A robot joint's drive board needs a lid that also steadies the hollow output tube and cools the power transistors. Datum: the lid's seat on the housing, rearward positive; x and y from the axis, mm.

- Housing: 80 across, 77 bore 1.5 deep; M2 threads on a 73 circle at 0° + 90°k; a 2 mm pin at 5°, 2 proud.
- Tube bearing 23 × 4 from 6; the 17 tube turns through to 11.3, and an encoder hub 22 across turns with it, up to 5.3.
- Drive board 65 across, top at 2; two small plugs and their sockets within x -2 to 15.5 and y -27.7 to -21.3, tops at 4.9.
- Two power sockets 5.6 × 15 at (24, ±8.6), tops at 11.5, reachable from behind.
- Setup socket 7 × 4.25 at (-12, -19), top at 6.2, with finger room round its plug.
- Slide switch at (-13.5, -24.6), top at 4.5, worked with a pen.
- Lamp at (16, -11.5).
- Six transistors, tops at 3, within x -28.7 to -20.8 and y ±8.7; their heat leaves here.
- Capacitor 6.3 across at (17.1, 1.5), top at 9.7.
- Motor plug and socket within x -12 to 10.2 and y 15 to 29, top at 7.2.
- Length allowed: 13.
- 1,500 a year, dry rooms.

Heat decides the inside. I leave a solid land over the transistors, 1.5 mm above them, so that a 2 mm thermal pad is squeezed by a quarter. Most of the rest is hollowed to a 1.6 mm rear wall. 6061-T6 conducts well and turns and mills easily; it is anodised black.

The bearing is bonded in a 23.02 mm seat with a lip behind it. The spigot is 76.94 mm and centres the lid alone, while the pin only clocks it. A 2.05 mm hole for the pin would miss that: it would have 0.05 mm of play against the spigot's 0.06 mm, so the pin could hold the bearing off centre. The hole is therefore drilled to 2.2 mm, with 0.2 mm of play. The lid can then turn by 0.2° either way, which moves the ports by 0.1 mm at most. The lid bears on its seat under the screws, so the outer seam stays open by 0.15 mm.

The power ports clear their sockets by 0.3 mm a side. A well 20 mm across and 5.5 mm deep gives fingers room at the setup plug, and a 3.4 mm hole in its floor reaches the switch. Over the capacitor a pocket thins the wall to 1 mm. A flat 32 mm from the axis takes one segment off the rear.

The model, in CadQuery:

```python
"""Rear cover. Its seat on the housing lies at z = 58.5, and +z points rearward."""

from math import cos, dist, radians, sin
import cadquery as cq

BODY_D = 80
CASE_END = 60
REAR_FACE = 70
SLIDE = 0.02
WIDE_PLAY = 0.06
LEAD_IN, EDGE = 0.4, 0.2  # chamfers
QUARTERS = (0, 90, 180, 270)
M2, M25, M3 = 2, 2.5, 3
CLEAR = {M2: 2.2, M25: 2.7, M3: 3.2}  # ISO 273, fine
MOUTH, PIN_ROOM = 0.6, 0.6  # a hole's chamfer, on the diameter; room past the pin's end
PIN_D, PIN_LENGTH, PIN_ANGLE = 2, 6, 5  # clocking pins
PIN_SLIP = 2.2  # more play than the spigot has, so the pin only clocks
MOUNT_ANGLES = [45 * k for k in range(8)]
RING_SCREW_ANGLES = [a + 22.5 for a in MOUNT_ANGLES]
TAIL_SEAT_D = 23
TAIL_W = 4
TAIL_BEARING_Z = 64.5
CASE_CIRCLE = 73
ROOM_D = 66
SCALLOP_W = 7
SCALLOP_SPAN = 18
FLAT_X, LEDGE_Z, SEAM = 32, 64.5, 0.15  # the cover bears under its screws, so the seam stays open
COVER_SPIGOT_D, COVER_FRONT, COVER_STEP, COVER_CEILING = 77, 58.5, 63, 68.4
COVER_SCALLOP_R, COVER_HUB_D, COVER_LIP_D, COVER_WALL, COVER_CORNER = 33.8, 26, 21.4, 1.6, 3.5
SHALLOW_SCALLOPS = [RING_SCREW_ANGLES[k] for k in (0, 5, 7)]  # under the ledge and the well
DEEP_SCALLOPS = [a for a in RING_SCREW_ANGLES if a not in SHALLOW_SCALLOPS]
COVER_HEAD_D, COVER_HEAD_Z = 4.2, 62.3
COVER_PIN_Z = COVER_FRONT - 4  # the pin ends well short of the screw seat beside it
LAND_X, LAND_Y, PORT_PLAY, PORT_CORNER = -20, 9.5, 0.3, 1.1
WELL_AT, WELL_D = (-14, -19), 20  # finger room round the serial plug, as deep as the ledge
SLIDER_HOLE_D, SLIDER_MOUTH = 3.4, 4  # for a pen; the termination switch's body lies close under it
PIPE_D = 3
PIPE_HEAD_D = 4
CHIP_H = 0.9
READ_GAP = 0.4
TRACK_T = 1.5
MOTOR_TRACK_Z = 48.5
BOARD_T = 1.6
STANDOFF_H = 6
SENSOR_Z = MOTOR_TRACK_Z + TRACK_T + READ_GAP + CHIP_H
DRIVE_Z = SENSOR_Z + BOARD_T + STANDOFF_H
DRIVE_TOP = DRIVE_Z + BOARD_T
BULK_AT, POCKET_D, BULK_POCKET_Z = (17.1, 1.5), 7.5, 69  # room for the 6.3 x 7.7 capacitor
POWER_AT, POWER_SIZE = ((24, 8.6), (24, -8.6)), (5.6, 15, 9.5)  # XT30 (2+2)
LAMP_AT = (16, -11.5)
SERIAL_AT, SERIAL_SIZE, SWITCH_AT, SWITCH_SIZE = (-12, -19), (7, 4.25, 4.2), (-13.5, -24.6), (5.4, 2.5, 2.5)
SWITCH_POCKET_Z = DRIVE_TOP + SWITCH_SIZE[2] + PORT_PLAY
COVER_OUTSIDE = [(COVER_SPIGOT_D - WIDE_PLAY, COVER_FRONT, LEAD_IN), (COVER_SPIGOT_D - WIDE_PLAY, CASE_END + SEAM),
                 (BODY_D, CASE_END + SEAM, LEAD_IN), (BODY_D, REAR_FACE, LEAD_IN)]
COVER_INSIDE = [(ROOM_D, COVER_FRONT), (ROOM_D, COVER_STEP), (TAIL_SEAT_D + SLIDE, COVER_STEP, LEAD_IN),
                (TAIL_SEAT_D + SLIDE, TAIL_BEARING_Z + TAIL_W), (COVER_LIP_D, TAIL_BEARING_Z + TAIL_W),
                (COVER_LIP_D, REAR_FACE, LEAD_IN)]


def polar(r, angle):
    return r * cos(radians(angle)), r * sin(radians(angle))


def on_circle(d, angles):
    return [polar(d / 2, a) for a in angles]


def chamfered(corners):
    """A closed half section as (radius, z) points, with its chamfers cut."""
    points, result = [(c[0] / 2, c[1]) for c in corners], []
    for k, corner in enumerate(corners):
        here = points[k]
        if len(corner) == 2:
            result.append(here)
            continue
        for other in (points[k - 1], points[(k + 1) % len(points)]):
            share = corner[2] / dist(here, other)
            result.append(tuple(a + (b - a) * share for a, b in zip(here, other)))
    return result


def arc_slots(r, width, span, angles, z):
    sketch = cq.Workplane("XY", origin=(0, 0, z))
    inner, outer = r - width / 2, r + width / 2
    for a in angles:
        start, end = a - span / 2, a + span / 2
        sketch = (
            sketch.moveTo(*polar(outer, start))
            .threePointArc(polar(outer, a), polar(outer, end))
            .tangentArcPoint(polar(inner, end), relative=False)
            .threePointArc(polar(inner, a), polar(inner, start))
            .tangentArcPoint(polar(outer, start), relative=False)
            .close()
        )
    return sketch


def holes(places, d, z0, z1, mouth=0):
    """Holes from the face at z0 to z1, countersunk at 90 degrees to the diameter mouth."""
    tool = cq.Workplane("XY", origin=(0, 0, z0)).pushPoints(places).circle(d / 2).extrude(z1 - z0)
    if mouth:
        for x, y in places:
            tool = tool.union(cq.Workplane(obj=cq.Solid.makeCone(
                mouth / 2, d / 2, (mouth - d) / 2, cq.Vector(x, y, z0), cq.Vector(0, 0, z1 - z0))))
    return tool


COVER_SCREWS = on_circle(CASE_CIRCLE, QUARTERS)
COVER_PINS = on_circle(CASE_CIRCLE, [PIN_ANGLE])
PIN_MOUTH = PIN_D + MOUTH
PORTS = [*((at, POWER_SIZE) for at in POWER_AT), (SERIAL_AT, SERIAL_SIZE)]


def cover_room():
    """The room over the drive board: it leaves the flat's wall, the thermal land, the well and the bearing's hub."""
    return (
        cq.Sketch()
        .circle(ROOM_D / 2)
        .push([(FLAT_X - COVER_WALL + BODY_D / 2, 0)])
        .rect(BODY_D, BODY_D, mode="s")
        .reset()
        .push([(LAND_X - BODY_D / 2, LAND_Y - BODY_D / 2)])
        .rect(BODY_D, BODY_D, mode="s")
        .reset()
        .push([WELL_AT])
        .circle(WELL_D / 2 + COVER_WALL, mode="s")
        .reset()
        .circle(COVER_HUB_D / 2, mode="s")
        .clean()
        .vertices()
        # corners only, not the points where the circles start
        .filter(lambda v: min(abs(v.Y), abs(v.Y - WELL_AT[1])) > EDGE)
        .fillet(COVER_CORNER)
        .reset()
    )


def bulk_pocket():
    """Room over the capacitor; it runs out into the power ports."""
    run = POWER_AT[0][0] - POWER_SIZE[0] / 2 - PORT_PLAY - BULK_AT[0]
    return (
        cq.Workplane("XY", origin=(BULK_AT[0] + run / 2, BULK_AT[1], COVER_CEILING))
        .slot2D(run + POCKET_D, POCKET_D)
        .extrude(BULK_POCKET_Z - COVER_CEILING)
    )


part = (
    cq.Workplane("XZ")
    .polyline(chamfered([*COVER_OUTSIDE, *reversed(COVER_INSIDE)]))
    .close()
    .revolve(360, (0, 0, 0), (0, 1, 0))
)
part = part.cut(
    cq.Workplane("XY", origin=(FLAT_X, 0, LEDGE_Z)).box(BODY_D, BODY_D, BODY_D, centered=(False, True, False))
)
part = part.cut(
    cq.Workplane("XY", origin=(0, 0, COVER_STEP)).placeSketch(cover_room()).extrude(COVER_CEILING - COVER_STEP)
)
for angles, floor in ((DEEP_SCALLOPS, COVER_CEILING), (SHALLOW_SCALLOPS, COVER_STEP)):
    part = part.cut(
        arc_slots(COVER_SCALLOP_R, SCALLOP_W, SCALLOP_SPAN, angles, COVER_FRONT).extrude(floor - COVER_FRONT)
    )
part = part.cut(holes([WELL_AT], WELL_D, REAR_FACE, LEDGE_Z, WELL_D + 2 * LEAD_IN))
for at, size in PORTS:
    part = part.cut(
        cq.Workplane("XY", origin=(*at, COVER_STEP))
        .rect(size[0] + 2 * PORT_PLAY, size[1] + 2 * PORT_PLAY)
        .extrude(REAR_FACE - COVER_STEP)
        .edges("|Z")
        .fillet(PORT_CORNER)
    )
part = (
    part.cut(holes([SWITCH_AT], POCKET_D, COVER_STEP, SWITCH_POCKET_Z))
    .cut(holes([SWITCH_AT], SLIDER_HOLE_D, LEDGE_Z, COVER_STEP, SLIDER_MOUTH))
    .cut(holes(COVER_SCREWS, CLEAR[M2], COVER_FRONT, COVER_HEAD_Z))
    .cut(holes(COVER_SCREWS, COVER_HEAD_D, REAR_FACE, COVER_HEAD_Z))
    .cut(holes(COVER_PINS, PIN_SLIP, COVER_FRONT, COVER_PIN_Z + PIN_LENGTH + PIN_ROOM, PIN_MOUTH))
    .cut(bulk_pocket())
    .cut(holes([LAMP_AT], PIPE_D, REAR_FACE, COVER_CEILING, PIPE_HEAD_D))
)

result = part
```
